- This wheel takes the drive from a servo's motor and passes it to a pinion fixed in its middle.
- Heights are from the floor of its recess, which is 12 mm across.
- Motor pinion: 8 teeth, module 0.3, 20°, shift 0.54, tip 3.26 mm, at 6.9 mm centres, reaching up to 1.15 mm. The motor's position is less exact than the wheel's, so this mesh needs about 0.045 mm of play. Ratio 4.75:1.
- Centre pinion: 11 teeth, module 0.3, shift 0.55. Its toothed end, turned to 3.6 mm, is 0.65 mm long and stands on a 5 mm boss at 0.4 mm.
- Another wheel turns above, from 1.3 mm. The gear floats by up to 0.1 mm.
- 0.06 N·m at stall, 5,900 rpm; greased.
- 12,000 a year.

There is 1.3 mm between the recess floor and the next wheel. I use 0.85 mm of it for the teeth, with 0.2 mm free below and 0.25 mm above before float. The underside is cupped, 5.6 mm wide and 0.2 mm deep, so that the wheel sits down over the boss and keeps its full face.

The 38 teeth are cut with a shift of −0.75. Against the pinion's 0.54 that opens the mesh by the 0.045 mm asked for. The tips stay full, at 11.62 mm, and clear the recess by 0.19 mm.

A round press fit 0.65 mm long would have to pass the 0.06 N·m by friction alone. The hole is therefore broached with the pinion's own tooth form, 0.02 mm tight over the tips. The wheel is turned from 16MnCr5, broached, hobbed and case hardened.

CAD program (build123d, mm):

```python
"""First wheel, drawn from its underside, which lies 0.2 mm above the recess floor."""

import math
from functools import cache
from typing import NamedTuple
from build123d import *

class Gear(NamedTuple):
    """Involute teeth, one of them on +X; the tips are turned down by topping x module."""
    module: float
    teeth: int
    shift: float
    topping: float = 0
    pressure_angle: float = 20

    @property
    def pitch_d(self):
        return self.module * self.teeth

    @property
    def tip_d(self):
        return self.module * (self.teeth + 2 + 2 * self.shift - 2 * self.topping)

    @property
    def root_d(self):
        return self.module * (self.teeth - 2.5 + 2 * self.shift)


EDGE_BREAK = 0.2
WHEEL_1 = Gear(0.3, 38, -0.75, -0.11)
PINION_1 = Gear(0.3, 11, 0.55, 0.05)
WHEEL_1_FACE = 0.85
STUB_PRESS = 0.02  # a pinion's teeth run on, turned down, into its wheel's toothed hole
STUB_1_D = 3.6
STUB_1_L = 0.65
WHEEL_1_PILOT_D = 3
CUP_D, BELL_D = 5.6, 7.2  # the cup goes over the 5 mm boss; the bell is only for a cup deeper than the face, so not built here
WHEEL_1_Z = 0.2
PIN_BOSS_TOP = 0.4
CUP_1 = PIN_BOSS_TOP - WHEEL_1_Z
UP = (Align.CENTER, Align.CENTER, Align.MIN)


def polar(radius, angle, x=0):
    return x + radius * math.cos(math.radians(angle)), radius * math.sin(math.radians(angle))


@cache
def tooth_gaps(gear):
    """All the gaps between a gear's teeth: two involute flanks and a round root each."""
    angle = math.radians(gear.pressure_angle)
    base, root, tip = gear.pitch_d / 2 * math.cos(angle), gear.root_d / 2, gear.tip_d / 2 + 0.02
    thickness = gear.module * (math.pi / 2 + 2 * gear.shift * math.tan(angle))

    def flank(radius, side):
        roll = math.acos(min(base / radius, 1))
        half_tooth = thickness / gear.pitch_d + math.tan(angle) - angle - math.tan(roll) + roll
        return polar(radius, side * math.degrees(math.pi / gear.teeth - half_tooth))

    foot = root + gear.module / 4
    start = max(foot, base)
    with BuildSketch() as gap:
        with BuildLine():
            for side in (1, -1):
                Spline([flank(start + (tip - start) * (k / 5) ** 1.5, side) for k in range(6)])
                Line(flank(tip, side), (tip + gear.module, 0))
                if start > foot:
                    Line(flank(foot, side), flank(start, side))
            ThreePointArc(flank(foot, 1), (root, 0), flank(foot, -1))
        make_face()
    with BuildSketch() as gaps:
        with PolarLocations(0, gear.teeth, start_angle=180 / gear.teeth):
            add(gap.sketch)
    return gaps.sketch


def toothed_hole(pinion, stub_d, pilot_d):
    """The broached hole in a wheel that takes its pinion's stub."""
    with BuildSketch() as hole:
        Circle((stub_d - STUB_PRESS) / 2)
        add(tooth_gaps(pinion), mode=Mode.SUBTRACT)
        Circle(pilot_d / 2)
    return hole.sketch


def edges_at(part, z):
    return part.edges().filter_by_position(Axis.Z, z - 0.001, z + 0.001)


def circles(part, d, z):
    return edges_at(part, z).filter_by(GeomType.CIRCLE).filter_by(lambda edge: abs(2 * edge.radius - d) < 0.001)


HOLE_1 = (PINION_1, STUB_1_D, WHEEL_1_PILOT_D)
gear = WHEEL_1
face = WHEEL_1_FACE
cup = CUP_1
hub_l = STUB_1_L
hole = HOLE_1

with BuildPart() as wheel:
    Cylinder(gear.tip_d / 2, face, align=UP)
    if cup > face:
        Cylinder(BELL_D / 2, cup + hub_l, align=UP)
        chamfer(circles(wheel, BELL_D, cup + hub_l), EDGE_BREAK)
    Cylinder(CUP_D / 2, cup, align=UP, mode=Mode.SUBTRACT)
    extrude(tooth_gaps(gear), face, mode=Mode.SUBTRACT)
    extrude(toothed_hole(*hole), cup + hub_l, mode=Mode.SUBTRACT)

result = wheel.part
```
